One shaft design has to join a worm gearbox to a slip clutch in two different reel drives, 120 pieces a year in all. The datum is the gearbox face next to the clutch. The gearbox has a 20 mm keyed bore, 70 mm long. In one drive the clutch's 20 mm keyed bore lies 0 to 59 mm from the datum, in the other 6 to 50 mm. Keys are 6 x 6 x 32 mm. A set screw in each clutch keeps the shaft from moving into the gearbox; movement the other way must be stopped at the gearbox's far face. The worst torque is 12 N m, with 393 N of chain pull 43 mm from the datum. Conditions are damp.

A shaft that stands 55 mm out of the gearbox suits both clutches, so one part serves both drives. With 70 mm inside and 5 mm for a circlip beyond the far face, it is 130 mm long.

One keyseat is centred in the gearbox, 35 mm inside the datum. The other is 25 mm outside it, where the whole key lies within either clutch. Both are 3.5 mm deep and on the same side, so they are milled in one setting. A single circlip groove, 19 mm across, is enough, since the set screw holds the other way.

At the keyseat's inner end the chain bends the shaft by 393 x 34 mm. Counting only 16.5 mm of its diameter, that is 30 MPa. The bar is ground 303, which fits the bores as bought and doesn't rust. The bores are plain steel and can, so the shaft goes in with anti-seize paste.

The part in CadQuery (millimetres):

```python
"""Pinion shaft, along z from its clutch end; the datum, the gearbox face next to the clutch, is at z = 55."""

import cadquery as cq

SHAFT_D = 20
KEY_W = 6
KEY_L = 32
KEY_DEPTH = 3.5
CLIP_SLOT = 1.3
CLIP_GROOVE = 19
PINION_SHAFT_L = 130
PINION_GROOVES = (125,)
PINION_KEYS = (30, 90)


def shaft(length, grooves, keys):
    """A 20 mm shaft along z with circlip grooves and keyways on +x."""
    r = SHAFT_D / 2
    body = cq.Workplane("XY").circle(r).extrude(length).faces("<Z or >Z").edges().chamfer(1)
    for z in grooves:
        body = body.cut(
            cq.Workplane("XY", origin=(0, 0, z)).circle(r + 1).circle(CLIP_GROOVE / 2).extrude(CLIP_SLOT)
        )
    keyways = (
        cq.Workplane("YZ", origin=(r - KEY_DEPTH, 0, 0))
        .pushPoints([(0, z) for z in keys])
        .slot2D(KEY_L, KEY_W, 90)
        .extrude(KEY_W)
    )
    return body.cut(keyways)


result = shaft(PINION_SHAFT_L, PINION_GROOVES, PINION_KEYS)
```
